A foot tray is tilted by a push rod at its heel, and this piece joins the two. Measured from the ankle axis with the tray level, the steel heel panel's rear face is 40 mm behind and runs from 80 to 28 mm below. The rod's 8 mm pin must sit 70.6 mm behind and 40.8 mm below. The rod end is 22 mm across and wants a 5 mm spacer on each side. The rod pushes and pulls with up to 500 N and swings, seen from the tray, from 24° toward the panel to 39° away from it. Fully drawn in, the drive's end cap comes within 12.5 mm of the pin's centre. The piece becomes a permanent part of the steel tray, which is then coated; 2,000 a year are needed.

The pin needs support on both sides of the rod, so the piece is a U of 3 mm S235, laser cut, folded and welded by its web to the panel. The eyes are reamed in line after welding, which would otherwise pull them apart. They are plugged while the tray is coated, or the coat would close them on the pin.

Inside it is 32.8 mm wide: 22 mm of rod, two 5 mm spacers and 0.8 mm of play. Each eye has a 9 mm radius, which leaves 5 mm of steel round the hole and 3.5 mm to the end cap with the rod drawn in.

The web is 29 mm high, to spread the pull over the panel. From there the cheeks taper up to the eyes. Just behind the bend, 24 mm from the pin, two cheeks 29 mm high carry the most when the rod leans 24° toward the panel. Its line then passes 32 mm from the middle of that section, which makes 500 × 32 = 16 N m, or 16,000 / 841 = 19 MPa. The fork is therefore sized for stiffness and weld length rather than strength.

CAD program (FreeCAD, mm):

```python
"""Heel fork."""

import math
import FreeCAD as App
import Part
from FreeCAD import Vector

SHEET = 2
THICK_SHEET = 3
SOLE_Z = -82
HEEL_X = 40
LEVER, LEVER_ANGLE = 81.5, -30
FORK_PIN_AT = (LEVER * math.cos(math.radians(LEVER_ANGLE)), LEVER * math.sin(math.radians(LEVER_ANGLE)))
FORK_IN, FORK_R, FORK_TOP, FORK_HEEL = 16.4, 9, -51, 60
FORK_W = FORK_IN + THICK_SHEET
EYE_D = 8


def rounded_block(x, half_width, r):
    """A block from x to the open end of the fork, with its two upright edges at x rounded."""
    block = Part.makeBox(90 - x, 2 * half_width, 60, Vector(x, -half_width, low - 1))
    edges = [e for e in block.Edges
             if abs(e.BoundBox.XMin - x) < 1e-3 and e.BoundBox.XLength < 1e-3 and e.BoundBox.ZLength > 59]
    return block.makeFillet(r, edges)


def polar(r, angle):
    return r * math.cos(math.radians(angle)), r * math.sin(math.radians(angle))


def eye_tangent(point, centre, r, side):
    """Where a line from point touches the round end of a lug."""
    dx, dy = point[0] - centre[0], point[1] - centre[1]
    x, y = polar(r, math.degrees(math.atan2(dy, dx) + side * math.acos(r / math.hypot(dx, dy))))
    return centre[0] + x, centre[1] + y


root, low = HEEL_X + 2 * THICK_SHEET + 0.5, SOLE_Z + SHEET

# Folded sheet, seen from above
fork = rounded_block(HEEL_X, FORK_W, 2 * THICK_SHEET).cut(
    rounded_block(HEEL_X + THICK_SHEET, FORK_IN, THICK_SHEET))

# Side profile
side_y = FORK_W + 1
pin_x, pin_z = FORK_PIN_AT
heel_x, heel_z = eye_tangent((FORK_HEEL + 1, low), FORK_PIN_AT, FORK_R, 1)
top_x, top_z = eye_tangent((root, FORK_TOP), FORK_PIN_AT, FORK_R, -1)
heel_end = Vector(heel_x, -side_y, heel_z)
top_end = Vector(top_x, -side_y, top_z)

lines = Part.makePolygon([
    top_end,
    Vector(root, -side_y, FORK_TOP),
    Vector(HEEL_X - 1, -side_y, FORK_TOP),
    Vector(HEEL_X - 1, -side_y, low),
    Vector(FORK_HEEL + 1, -side_y, low),
    heel_end,
])
round_end = Part.Arc(heel_end, Vector(pin_x + FORK_R, -side_y, pin_z), top_end).toShape()
profile = Part.Face(Part.Wire(lines.Edges + [round_end]))
side = profile.extrude(Vector(0, 2 * side_y, 0))
side = side.makeFillet(3, [e for e in side.Edges
                           if e.CenterOfMass.distanceToPoint(Vector(FORK_HEEL + 1, 0, low)) < 1e-3])

eye = Part.makeCylinder(EYE_D / 2, 2 * side_y, Vector(pin_x, -side_y, pin_z), Vector(0, 1, 0))
fork = fork.common(side).cut(eye).removeSplitter()

result = fork
Part.show(result)
```
